We need the outer shell of a motorcycle rev counter, 40,000 a year. It sits in a rubber holder with an 80 mm bore, in rain, and a bulb inside must light the dial.

Datum: the front sealing face, on the axis. A gasket, 78 to 89 mm, seals there. A window ring with an 89.5 mm bore is rolled over the rim behind it; its lip reaches in to 87 mm and its bend starts at 88.5.

The movement's rear face lies 37.7 mm behind the datum, and needs 2.6 mm more for squeezed rubber. Three rubber bumpers press on the inside wall at about 78.4 mm. Through the back pass a 12 mm spigot that floats on rubber, sealed by foam 21 mm across; three 8 mm rubber necks, at radius 19 (44° and 136°) and 16 (260°); and a lamp holder for a 16.5 mm hole at radius 30.3, 180°. A hand pull on the cable puts 150 N sideways into the necks.

The shell is a deep round cup with a flange, so I draw it from DC01 sheet, 0.8 mm thick. The blank is about 144 mm for an 80 mm cup, a ratio of 1.8, which one draw can manage. A restrike then tightens the radii to 2.5 mm at the back and 1.2 at the flange.

The inner face of the back must lie 40.3 mm from the datum, which makes the case 41.1 high. Outside 80 leaves 78.4 inside for the bumpers. The flange ends at 88.6, where the rolled lip starts to bend.

All five holes are pierced after drawing, so they stay round. The centre hole is 17.5: 2.75 mm clear all round the floating spigot, with a 1.75 mm land for the foam. The lamp hole runs 1 mm into the corner radius, so its rim dips 0.2 mm there; I accept that to keep the given position. Paint is black outside against rust and pale inside to spread the light.

The part in CadQuery (millimetres):

```python
"""Case."""

from math import cos, radians, sin
import cadquery as cq

CASE_D, BACK_Z, CORNER_R, FOOT_R, CENTRE_HOLE_D = 80, 47, 2.5, 1.2, 17.5
LAMP_D, LAMP_AT = 16.5, 30.3  # takes the loom's push-in BA9s lamp holder
CASE_T = 0.8
FLANGE_D = 88.6
BEZEL_T = 0.5
GLASS_T = 3
GASKET_T = 1.5
GASKET_SQUEEZE = 0.3
MOUNTS = (19, 44), (19, 136), (16, 260)  # radius and angle; uneven, so the movement fits one way only
MOUNT_HOLE_D = 8
GLASS_Z = BEZEL_T + GASKET_T - GASKET_SQUEEZE
CASE_Z = GLASS_Z + GLASS_T + GASKET_T - GASKET_SQUEEZE
CASE_H = BACK_Z - CASE_Z


def polar(radius, angle):
    return radius * cos(radians(angle)), radius * sin(radians(angle))


MOUNT_PLACES = [polar(*mount) for mount in MOUNTS]
CASE_HOLES = (CENTRE_HOLE_D, (0, 0)), (LAMP_D, (-LAMP_AT, 0)), *((MOUNT_HOLE_D, place) for place in MOUNT_PLACES)


def case_shell(flange=FLANGE_D):
    wall_r = CASE_D / 2
    return (
        cq.Workplane("XZ")
        .moveTo(0, CASE_H)
        .lineTo(wall_r - CORNER_R, CASE_H)
        .tangentArcPoint((wall_r, CASE_H - CORNER_R), relative=False)
        .lineTo(wall_r, CASE_T + FOOT_R)
        .tangentArcPoint((wall_r + FOOT_R, CASE_T), relative=False)
        .lineTo(flange / 2, CASE_T)
        .lineTo(flange / 2, 0)
        .lineTo(wall_r + FOOT_R, 0)
        .tangentArcPoint((wall_r - CASE_T, CASE_T + FOOT_R), relative=False)
        .lineTo(wall_r - CASE_T, CASE_H - CORNER_R)
        .tangentArcPoint((wall_r - CORNER_R, CASE_H - CASE_T), relative=False)
        .lineTo(0, CASE_H - CASE_T)
        .close()
        .revolve(360, (0, 0, 0), (0, 1, 0))
    )


case = case_shell()
for diameter, place in CASE_HOLES:
    hole = cq.Workplane("XY", origin=(*place, CASE_H)).circle(diameter / 2).extrude(-CORNER_R)
    case = case.cut(hole)

result = case
```
